An emergency stop button has to be mounted over a 50 mm round hole in the flat face of a steel post, 1,200 mm above the floor. The hole is there to let the contact block through, and is too big for the button itself. Your part closes that gap and forms the button's background, which must be yellow.

From the hole's centre: the button has a 22 mm thread and a 29.5 mm collar that bears on the front. The post has four M4 threads at ±27 mm both ways. People hit these buttons hard, so allow 250 N. The room is damp and the post is wiped down. 240 a year.

The part is a flat bridge, so I laser-cut it from 3 mm aluminium 5052-H32, tumble the edges and paint it yellow. Aluminium won't bleed rust where a blow chips the paint.

At 70 × 70 mm it overlaps the 50 mm hole by 10 mm at its narrowest, and leaves 5.8 mm of metal outside the screw holes. Corners are rounded to 6 mm.

The button's hole is 22.3 mm. Between its 29.5 mm collar and the edge of the post's hole, only about 10 mm of plate is unsupported. Under 250 N the bending stress at the collar is roughly 250 × 10 / (π × 29.5 × 3² / 6) = 18 MPa, so 3 mm is ample. Four 4.5 mm holes clear the M4 screws.

CAD program (build123d, mm):

```python
"""Stop plate."""

from build123d import *

def corners(x, y, about=(0, 0)):
    return [(about[0] + a * x, about[1] + b * y) for a, b in ((-1, -1), (1, -1), (1, 1), (-1, 1))]


STOP_PLATE = (70, 70, 6)
STOP_PLATE_HOLES = corners(27, 27)
TOP_PLATE_T = 3
STOP_HOLE = 22.3
CUT = Mode.SUBTRACT

with BuildPart() as plate:
    with BuildSketch():
        RectangleRounded(*STOP_PLATE)
        Circle(STOP_HOLE / 2, mode=CUT)
        with Locations(STOP_PLATE_HOLES):
            Circle(4.5 / 2, mode=CUT)
    extrude(amount=TOP_PLATE_T)

result = plate.part
```
